End wall of a robot's bag gripper. Two per gripper, 600 a year, and one part should serve both ends. Positions are (distance from the middle, depth below the tool flange), in mm, the same left and right.

- Deck: 9.53 thick, 680 wide, top at 76; its edge meets our inner face.
- Cross channels: backs at 340, from 98 to 161.5 deep.
- Comb bearings, on the inner face: (225, 220), each with two M8 level with it, 71 apart. Their 20 mm shaft is pushed in endwise.
- Air cylinder: pivots on an M8 at (285, 198) and passes 1 mm off our outer face; up to 1.6 kN.
- Guide bar: ends on the inner face at (160, 232).
- Two 6 mm hoses and a 4 mm lead cross at (256, 112).
- Distance sensor: two M5, 50 apart, at (0, 135).

Every kilogram comes off the payload.

All these joints lie in one plane, so a flat plate is enough. It is laser-cut from 9.53 mm aluminium 5052-H32, which is light and welds well to deck, channels and guide bars. The outline is symmetrical, so the same plate turned round makes the other end.

It spans 680 mm, from channel to channel, and is cut away in the middle below 160 mm, where nothing is fixed. Two slots take out more weight.

The bearings' M8 holes are countersunk from outside, because the cylinder swings past close to the outer ones: a cap head, 8 mm high, would clear its barrel by only 0.8 mm. A 22 mm hole at each bearing lets the shaft be slid in from the end; another at (256, 112) passes the hoses and the lead.

The cylinder's M8 goes straight through and clamps its pivot to the outer face. The sensor's M5 are tapped into the plate.

CAD program (CadQuery, mm):

```python
"""Frame side. x runs from the middle and y up from the tool flange, so depths are negative; the inner face is z = 0."""

import cadquery as cq

PLATE = 9.53
CLEAR = {3: 3.4, 4: 4.5, 5: 5.5, 6: 6.6, 8: 9, 10: 11, 12: 13.5, 16: 17.5, 20: 22}
FRAME_Y = 340
PIVOT = (225, -220)
STUD_AT = (285, -198)
SONAR_HEAD_AT = (0, -135)  # the distance sensor, x and y


def moved(places, by):
    return [(u + by[0], v + by[1]) for u, v in places]


def both(size, middle=0):
    return (middle - size, middle + size)


def polygon(corners):
    """Corners are (u, v), or (u, v, radius)."""
    points = [c[:2] for c in corners]
    sketch = cq.Sketch().polygon([*points, points[0]])
    for u, v, radius in (c for c in corners if len(c) == 3):
        sketch = sketch.vertices(cq.selectors.NearestToPointSelector((u, v, 0))).fillet(radius).reset()
    return sketch


def mirrored(places):
    return [(y * side, z) for side in (1, -1) for y, z in places]


BEARING_SCREWS, EAR_HOLE = [(u, 0) for u in both(35.5)], (256, -112)
HEAD_SCREWS = [(u, 0) for u in both(25)]


def frame_outline():
    half = [
        (130, -160, 10),
        (140, -252, 14),
        (276, -252, 20),
        (304, -205, 14),
        (304, -162, 8),
        (FRAME_Y, -162),
        (FRAME_Y, -96),
        (312, -92, 8),
        (300, -52, 34),
        (212, -52, 30),
        (200, -66, 10),
    ]
    return polygon([*half, *[(-c[0], *c[1:]) for c in half[::-1]]])


windows = (
    cq.Workplane("XY")
    .pushPoints(mirrored([((160 + 268) / 2, (-186 - 160) / 2)]))
    .rect(268 - 160, 186 - 160)
    .extrude(PLATE)
    .edges("|Z")
    .fillet(8)
)

result = (
    cq.Workplane("XY")
    .placeSketch(frame_outline())
    .extrude(PLATE)
    .cut(windows)
    .faces(">Z")
    .workplane(origin=(0, 0, PLATE))
    .pushPoints(mirrored([EAR_HOLE, PIVOT]))
    .hole(22)
    .faces(">Z")
    .workplane(origin=(0, 0, PLATE))
    .pushPoints(moved(HEAD_SCREWS, SONAR_HEAD_AT))
    .hole(5)
    .faces(">Z")
    .workplane(origin=(0, 0, PLATE))
    .pushPoints(mirrored(moved(BEARING_SCREWS, PIVOT)))
    .cskHole(CLEAR[8], 2.24 * 8, 90)
    .faces(">Z")
    .workplane(origin=(0, 0, PLATE))
    .pushPoints(mirrored([STUD_AT]))
    .hole(CLEAR[8])
)
```
